Design the front of a small drone camera. It closes the housing and holds the optics. Datum: the lens axis, with z 0 at the camera's tilt axis and z forward; x across, y up; millimetres.

- Housing: its opening is 42.2 x 28.8 with 2.8 corners, and its rim is at z 12.8. Screw seats at (±14, 9) face forward at z 4.5; 1.7 mm thread-forming screws come through them from behind.
- Sensor board: its front face belongs at z -2, with 1.7 mm screws from behind at (±12.5, 0).
- Lens: 14 across, ending at z 15.9, focused in the sensor board's own holder.
- Lens hood: a black ring, 25 across, glued in around the lens; its face is at z 19.9.
- The lens must sit in the middle of the hood to the eye.
- It is painted silver with the housing, and every gram counts on the gimbal motors.
- 50,000 a year.

Sensor board, lens and hood all hang on this one piece, so the lens stays central in its hood however the housing fits. It is moulded in ABS, which is light and takes paint well.

A plate 1.2 mm thick, 41.9 x 28.5 mm, sits in the housing's opening with 0.15 mm of gap all round. From it a barrel, 27.6 mm across, runs forward to z 20 around the hood. The plate's inner edge behind the barrel forms the hood's seat, and a 16 mm hole lets the lens through.

Four bosses point backward. Two short ones meet the housing's seats at z 4.5; two long ones carry the sensor board at z -2. All are 3.6 mm at the tip and thicken toward the plate. Their pilot holes run from z 4.5 to the plate's back, 6.95 mm deep, so no screw shows in front; in the long ones, a 2 mm hole leads to them.

The gate lies in the lens hole, which is then drilled clear, so no gate mark stays on a visible face.

The holes go that far to keep sink marks off the silver face. With holes only 6 mm deep from their tips, the short bosses would be solid for 2.15 mm up to that face, and the long ones solid and 3.9 mm thick for 7.45 mm, behind a plate of only 1.2 mm. The long ones cannot have a plain pilot hole down to the plate: its core pin, 13.45 mm long and about 1.3 mm thick, held at one end, would bend or break. So the first 6.5 mm of their holes are 2 mm wide. That makes the pin thicker where it is held, and under the same push it bends less than a third as far.

The screws pass the wide part freely, so the sensor board's designer is asked for 12 mm screws. Beyond the 1 mm board and the wide part, 4.5 mm of each is left to grip. The longer screws add about 0.2 g.

Round the holes, the bosses' feet still have walls 1.2 to 1.3 mm thick, as much as the plate, so a faint sink may remain. The long ones' feet reach from 10.6 to 14.4 mm from the lens axis, and hood and barrel cover all within 13.8 mm, so most of their sink is hidden, but some may show at the barrel's foot.

The first painted mouldings must be checked there and in front of the short bosses for any sink that remains, and the long bosses' holes must be checked for straightness.

The part in FreeCAD (millimetres):

```python
"""Camera front. z runs forward along the lens axis from the pitch axis, y up.

CAMERA_FRONT, BARREL_Y, CAMERA_MEET and SENSOR_Y are measured backward from that axis, so their signs are opposite to z.
"""

import math
import FreeCAD as App
import Part
from FreeCAD import Vector

WALL = 1.2
DRAFT = 0.6
CORNER = 0.6  # radius of inside corners between moulded walls
SMALL, LARGE = 1.7, 2.0  # thread-forming screws
PILOT = {SMALL: 1.35, LARGE: 1.6}
CLEAR = {SMALL: 2.0, LARGE: 2.4}
BOSS = {SMALL: 3.6, LARGE: 4.0}
CAMERA = (44.6, 31.2, 4)  # width, height, corner
CAMERA_FRONT = -12.8
CAMERA_WALL = 1.2
BARREL_D = 27.6
BARREL_Y = -20
HOOD_D = 25
BARREL_ROOT = 0.4  # rounds the barrel into the front plate
CAMERA_MEET = -4.5  # where the front's bosses meet the housing's wells
CAMERA_SCREW = (14, 9)
SENSOR_SCREW = 12.5
SENSOR_Y = 2
LENS_HOLE = 16


def tan(degrees):
    return math.tan(math.radians(degrees))


def pairs(spots):
    """Each spot and its twin on the right side."""
    return [(side * x, y) for x, y in spots for side in (1, -1)]


def pins(spots, d, tip, root):
    """Upright round bosses or core pins: d across at height tip, growing toward height root."""
    length = abs(tip - root)
    way = Vector(0, 0, math.copysign(1, root - tip))
    return [Part.makeCone(d / 2, d / 2 + length * tan(DRAFT), length, Vector(x, y, tip), way) for x, y in spots]


def pilots(spots, screw, mouth, floor):
    """Cored holes for thread-forming screws."""
    return pins(spots, PILOT[screw] - abs(mouth - floor) * tan(DRAFT), floor, mouth)


def turned(profile):
    """The solid that a profile of (radius, height) sweeps about z."""
    points = [Vector(x, 0, z) for x, z in profile]
    face = Part.Face(Part.makePolygon(points + points[:1]))
    return face.revolve(Vector(0, 0, 0), Vector(0, 0, 1), 360)


def circles(shape, z):
    """The closed edges at height z."""
    return [e for e in shape.Edges if e.isClosed() and abs(e.CenterOfMass.z - z) < 0.01]


FACE_Z = -CAMERA_FRONT - 0.15
BACK_Z = FACE_Z - WALL

(width, height, corner), gap = CAMERA, CAMERA_WALL + 0.15
r, mouth = BARREL_D / 2, -BARREL_Y

# Front plate
front = Part.makeBox(width - 2 * gap, height - 2 * gap, WALL, Vector(gap - width / 2, gap - height / 2, BACK_Z))
uprights = [e for e in front.Edges if abs(e.CenterOfMass.z - (BACK_Z + WALL / 2)) < 0.01]
front = front.makeFillet(corner - gap, uprights)

# Barrel
barrel = turned([
    (HOOD_D / 2 - 0.06, FACE_Z - 0.5),
    (r, FACE_Z - 0.5),
    (r - 0.1, mouth - 0.5),
    (r - 0.6, mouth),
    (HOOD_D / 2 + 0.08, mouth),
])
front = front.fuse(barrel).removeSplitter()
front = front.makeFillet(BARREL_ROOT, circles(front, FACE_Z))

# Screw bosses, sunk into the plate and blended into its back
posts = pins(pairs([CAMERA_SCREW]), BOSS[SMALL], -CAMERA_MEET, BACK_Z + 0.3)
posts += pins(pairs([(SENSOR_SCREW, 0)]), BOSS[SMALL], -SENSOR_Y, BACK_Z + 0.3)
front = front.multiFuse(posts).removeSplitter()
front = front.makeFillet(CORNER, circles(front, BACK_Z))

# The long bosses' holes start wide, for a stiff core pin; all four pilot holes end at the plate's back, against sink marks
for hole in pins(pairs([(SENSOR_SCREW, 0)]), CLEAR[SMALL], -CAMERA_MEET, -SENSOR_Y):
    front = front.cut(hole)
for hole in pilots(pairs([CAMERA_SCREW, (SENSOR_SCREW, 0)]), SMALL, -CAMERA_MEET, BACK_Z):
    front = front.cut(hole)
front = front.cut(Part.makeCylinder(LENS_HOLE / 2, 40, Vector(0, 0, -20)))

result = front.removeSplitter()
Part.show(result)
```
